Cleaning jets and salt water must not strike the shaft seals of a conveyor drum motor directly, so each end gets a turning ring that forms a greased labyrinth with a fixed cover on the shaft. The ring sits in a 47 mm recess, 6 mm deep, in the aluminium end housing, with the lip seal 1 mm behind it; measured from the housing's outer face, the cover is 39.6 mm across down to 3.3 mm at one end of the motor and 3.8 mm at the other, and 30 mm across from there past the ring's back. The drum turns at 40 rpm, and heat and bearing float can bring the first cover 0.5 mm deeper; one ring has to serve both ends, at 6,000 a year.

A jet loses its force when it has to turn corners in a narrow gap, so the ring follows the cover's step. Its 40.6 mm bore runs 4.5 mm deep and ends at a lip 1.5 mm thick, which reaches in to 31 mm. Water that enters round the cover hits this lip and must turn inward before it can go on toward the seal.

Both radial gaps are 0.5 mm. Along the axis the lip stays nominally at least 0.7 mm from the cover at either end, float included, so one ring fits both.

It is turned from stainless 303 tube, a grade that cuts freely. Both bores open toward the front, so there is no deep face groove to cut; the ring is then parted off and faced at the back. The outside is 47.07 mm, a press fit of 0.07 mm in the recess, with chamfers to start it. How the grade lasts in salt water is to be tested.

The part in CadQuery (millimetres):

```python
"""Labyrinth ring."""

import cadquery as cq

MAZE_D = 47
COVER_D = 39.6
MAZE_L = 6
MAZE_GAP = 0.5
MAZE_FLOOR = 4.5
SLEEVE_D = 30
RIM_FIT = 0.07
chamfer, fillet = cq.Sketch.chamfer, cq.Sketch.fillet
MAZE_OUT = [(MAZE_D + RIM_FIT, 0, chamfer, 0.4), (MAZE_D + RIM_FIT, MAZE_L, chamfer, 0.5)]
MAZE_IN = [
    (SLEEVE_D + 2 * MAZE_GAP, MAZE_L),
    (SLEEVE_D + 2 * MAZE_GAP, MAZE_FLOOR),
    (COVER_D + 2 * MAZE_GAP, MAZE_FLOOR, fillet, 0.5),
    (COVER_D + 2 * MAZE_GAP, 0, fillet, 0.6),
]
outline = MAZE_OUT + MAZE_IN

section = cq.Sketch().polygon([(d / 2, z) for d, z, *_ in outline + outline[:1]])
for d, z, *corner in outline:
    if corner:
        section.reset().vertices(cq.selectors.NearestToPointSelector((d / 2, z, 0)))
        corner[0](section, corner[1])
section.reset()

body = cq.Workplane("XZ").placeSketch(section).revolve(360, (0, 0, 0), (0, 1, 0))

result = body
```
